- The nose of a snake robot. It meets ladder rungs first, and has to slide up and over them without catching.
- Datum: the seam with the skin behind is x = 0, on the spine; x runs aft.
- The skin behind is 26.5 mm in outside radius at the seam. It comes in four pieces that close in from the sides, and together form a ring: inside radius 23.0 mm to x = 2, then 24.5 mm to x = 4.9, then 23.0 mm again to x = 6.
- An actuator's end lies at x = 10.25, with wires before it.
- The nose may take the robot's whole weight, 53 N.
- Indoors and dry; 2 a year.

The four closing pieces can grip the cap by themselves, so it needs no screws that a rung could find. Its neck has a groove of 22.8 mm radius for the ring's lip. Behind that is a bead 2.5 mm long and 24.3 mm in radius, which overlaps the lip by 1.3 mm all round. Clearances are 0.2 mm, and the bead's rear edge is chamfered.

The outside is half a ball of 26.5 mm radius. It meets the skin flush, and slides off a rung from any side.

The wall is 2 mm. Inside, the narrow neck widens to the dome in a cone, about 3 mm outward over 4 mm of length, which joins the two without a thin corner. The cap is printed on the neck's rim with the dome up, and with supports under the dome's edge and inside, under its crown, where the ceiling runs level; these come out through the neck. The neck ends at x = 4.7, which leaves the wires their room. ABS is tough enough for knocks against steel.

The model, in OpenSCAD:

```openscad
// Head cap. A dome with a grooved neck. The seam, the brief's x = 0, is at x = 24.5 here.

$fn = 180;

LINK = 70;
WALL = 2;
FIT = 0.2;  // between a shell and what it lies on
LEAD_IN = 0.3;
HEAD_TIP = LINK - 72;
HEAD_R = 26.5;
HEAD_SEAM = HEAD_TIP + HEAD_R;
CAP_SHOULDER = 6;
NECK_R = 22.8;
NECK_BEAD = 2.5;

bead_from = HEAD_SEAM + WALL + FIT;
bead_to = bead_from + NECK_BEAD;
bead_r = HEAD_R - WALL - FIT;
bore = NECK_R - WALL;

// Points are [radius, x]; angles are measured at the dome's centre, from its tip.
function dome_arc(r, from, to, steps = $fn / 4) = [
    for (i = [0 : steps])
        let (a = from + (to - from) * i / steps)
        [r * sin(a), HEAD_SEAM - r * cos(a)]
];

module cap_profile() {
    polygon(concat(
        dome_arc(HEAD_R, 0, 90),
        [
            [NECK_R, HEAD_SEAM],
            [NECK_R, bead_from],
            [bead_r, bead_from],
            [bead_r, bead_to - LEAD_IN],
            [bead_r - LEAD_IN, bead_to],
            [bore, bead_to],
            [bore, HEAD_SEAM - WALL]
        ],
        dome_arc(HEAD_R - WALL, acos(CAP_SHOULDER / (HEAD_R - WALL)), 0)
    ));
}

module cap() {
    rotate([0, 90, 0])
        rotate_extrude()
            cap_profile();
}

cap();
```
